The grinder's wafer robot has two equal links, each driven by one hollow servo and carrying the next. Design one link for both places; at two per machine that makes 240 a year.

Datum is the output face of the driving servo, on its axis. The face is 52 mm across, with four M5 threads on a 40 mm circle and a 13.5 mm bore with a rounded mouth. The next servo's axis is 170 mm away and its seat 72 mm up. It has a flange 75 mm square, four M5 screws on an 88 mm circle at 45° to the link, and a round body of 70 mm that hangs 53 mm below the seat.

Leads in a bundle 7.5 mm thick come up through the first bore and are tied down once. The second servo's own leads end at a plug on the side of its body, 38 mm below the seat and facing the first servo. The rest go on into its bore from below. A sheet lid covers them.

The link turns in a well of 225 mm radius. Peak torque is 28 N m. The air is clean and dry.

Servo and leads shape this link more than load does, so I make it a deep open box, milled from 6061-T6 and anodised.

The seat is 72 mm up and the servo hangs 53 mm below it. That leaves 19 mm: a 3 mm floor and a channel through which the leads pass to the bore. The channel is 40 mm wide and open to the top, so the servo's plug has its place in it too.

The link is 84 mm wide and round at the driven end. The other end has to be square. The servo's screws lie 44 mm from its axis, and a round end of 42 mm radius would miss them. With 12 mm corners it sweeps 214 mm, inside the well.

A room 54 mm wide holds the leads' bow and a tie mount. Its 8 mm floor bolts to the driving servo. The hole there is 20 mm, wider than the servo's bore, so the leads touch only the rounded mouth.

Beside the servo's body 7 mm of wall remain. The walls are 77 mm apart, so 28 N m puts 364 N in each, about 1 MPa.

The part in build123d (millimetres):

```python
"""Upper arm. Bolted to the output of one actuator; it carries the next at its far end."""

import math
from build123d import *

SLIP = 0.05  # play of a pilot
CLEAR = {3: 3.4, 4: 4.5, 5: 5.5, 6: 6.6, 8: 9, 10: 11, 12: 13.5, 16: 17.5}  # clearance holes
COARSE = {3: 0.5, 4: 0.7, 5: 0.8, 6: 1, 8: 1.25, 10: 1.5, 12: 1.75, 16: 2, 20: 2.5}
DRILL_POINT = 118
G18 = 9.73  # pipe threads, ISO 228
G14 = 13.16
G12 = 20.96
PIPE = {G18: 0.907, G14: 1.337, G12: 1.814}
ACTUATORS = {14: dict(square=75, body=70, length=53, pcd=88, out=52, out_pcd=40, bore=13.5, mouth=2, screw=5),
             11: dict(square=60, body=56, length=43, pcd=70, out=42, out_pcd=32, bore=8, mouth=0.5, screw=4)}
HUB_T = 8
LINK_L = 170
LINK_W = 84
LINK_H = 72
LINK_R = 12
LINK_FLOOR = 3  # under the next actuator
LINK_WAY = 20  # wider than an actuator's bore, so that only its eased mouth touches the lines
LINK_LID_SCREWS = (55, (-33, 33))
LINK_ROOM = (100, 54)  # between the centres of its round ends, and its width
LINK_CHANNEL = (125, 40)  # centre of its first round end, and its width
LINK_TIE_X = 85
ADD, CUT = Mode.ADD, Mode.SUBTRACT
DOWN = (0, 0, -1)
ON_BASE = (Align.CENTER, Align.CENTER, Align.MIN)


def span(size, middle=0):
    return (middle - size / 2, middle + size / 2)


def mid(limits):
    return sum(limits) / 2


def length(limits):
    return abs(limits[1] - limits[0])


def polar(radius, angle, centre=(0, 0)):
    return (centre[0] + radius * math.cos(math.radians(angle)), centre[1] + radius * math.sin(math.radians(angle)))


def circle(pcd, count, z, start=0, centre=(0, 0)):
    """Points on a bolt circle."""
    return [(*polar(pcd / 2, start + 360 * k / count, centre), z) for k in range(count)]


def grid(xs, ys, zs):
    """Every point of the given rows; a single number is one row."""
    xs, ys, zs = (v if isinstance(v, (tuple, list)) else (v,) for v in (xs, ys, zs))
    return [(x, y, z) for x in xs for y in ys for z in zs]


def facing(at, way):
    return Location(Plane(origin=at, z_dir=way))


def slab(corners, limits, r=0, plane=Plane.XY, mode=ADD):
    """An outline with corners of radius r, extruded between two levels of a plane."""
    with BuildSketch(plane.offset(min(limits))) as outline:
        Polygon(*corners, align=None)
        if r:
            fillet(outline.vertices(), r)
    extrude(outline.sketch, length(limits), dir=plane.z_dir, mode=mode)


def plate(xs, ys, limits, r, plane=Plane.XY, mode=ADD):
    slab(box_corners(xs, ys), limits, r, plane, mode)


def obround(xs, width, zs, mode=ADD, y=0):
    """A bar with round ends, whose centres lie at xs."""
    with BuildSketch(Plane.XY.offset(zs[0])) as outline:
        with Locations((mid(xs), y)):
            SlotCenterToCenter(length(xs), width)
    extrude(outline.sketch, length(zs), mode=mode)


def disc(d, zs, mode=ADD, at=((0, 0),)):
    with Locations(*[(p[0], p[1], min(zs)) for p in at]):
        Cylinder(d / 2, length(zs), align=ON_BASE, mode=mode)


def drill(d, depth, places, along=DOWN, mode=CUT):
    with Locations(*[facing(p, along) for p in places]):
        Cylinder(d / 2, depth, align=ON_BASE, mode=mode)


def point_length(d):
    return d / 2 / math.tan(math.radians(DRILL_POINT / 2))


def core_size(size, pitch=None):
    core = size - (pitch or COARSE.get(size) or PIPE[size])
    return round(core, 1) if core < 13 else math.floor(4 * core) / 4


def tap_drill_depth(size, depth, pitch=None):
    return depth + 3 * (pitch or COARSE[size])


def blind(d, depth, places, along=DOWN):
    """A drilled hole that ends in the drill's point."""
    with BuildPart(mode=Mode.PRIVATE) as tool:
        turned((0, 0), (d, 0), (d, depth), (0, depth + point_length(d)))
    with Locations(*[facing(p, along) for p in places]):
        add(tool.part, mode=CUT)


def tap(size, depth, places, along=DOWN, pitch=None):
    """A blind thread, drilled three pitches deeper."""
    blind(core_size(size, pitch), tap_drill_depth(size, depth, pitch), places, along)
    drill(size, depth, places, along)


def turned(*profile, mode=ADD):
    """A closed profile of (diameter, z), revolved about z."""
    with BuildSketch(Plane.XZ) as section:
        Polygon(*[(d / 2, z) for d, z in profile], align=None)
    revolve(section.sketch, Axis.Z, mode=mode)


def box_corners(us, vs):
    return [(us[0], vs[0]), (us[1], vs[0]), (us[1], vs[1]), (us[0], vs[1])]


def flange_holes(size, z, centre=(0, 0)):
    return circle(ACTUATORS[size]["pcd"], 4, z, 45, centre)


def output_holes(size, z):
    return circle(ACTUATORS[size]["out_pcd"], 4, z, 45)


def actuator_seat(size, z, centre=(0, 0), wall=None):
    """In a wall of that thickness the threads run through."""
    a = ACTUATORS[size]
    disc(a["body"] + SLIP, (z - a["length"] - 1, z), CUT, [centre])
    (drill if wall else tap)(a["screw"], wall or 13, flange_holes(size, z, centre))


with BuildPart() as part:
    obround((0, LINK_L), LINK_W, (0, LINK_H))
    plate(span(LINK_W, LINK_L), span(LINK_W), (0, LINK_H), LINK_R)
    obround((0, LINK_ROOM[0]), LINK_ROOM[1], (HUB_T, LINK_H), CUT)
    drill(6, HUB_T, [(LINK_TIE_X, 0, HUB_T)])
    obround((LINK_CHANNEL[0], LINK_L), LINK_CHANNEL[1], (LINK_FLOOR, LINK_H), CUT)  # the leads pass under the actuator to its bore
    actuator_seat(14, LINK_H, (LINK_L, 0))
    disc(LINK_WAY, (0, HUB_T), CUT)
    drill(CLEAR[5], HUB_T, output_holes(14, HUB_T))
    tap(4, 9, grid(*LINK_LID_SCREWS, LINK_H))

result = part.part
```
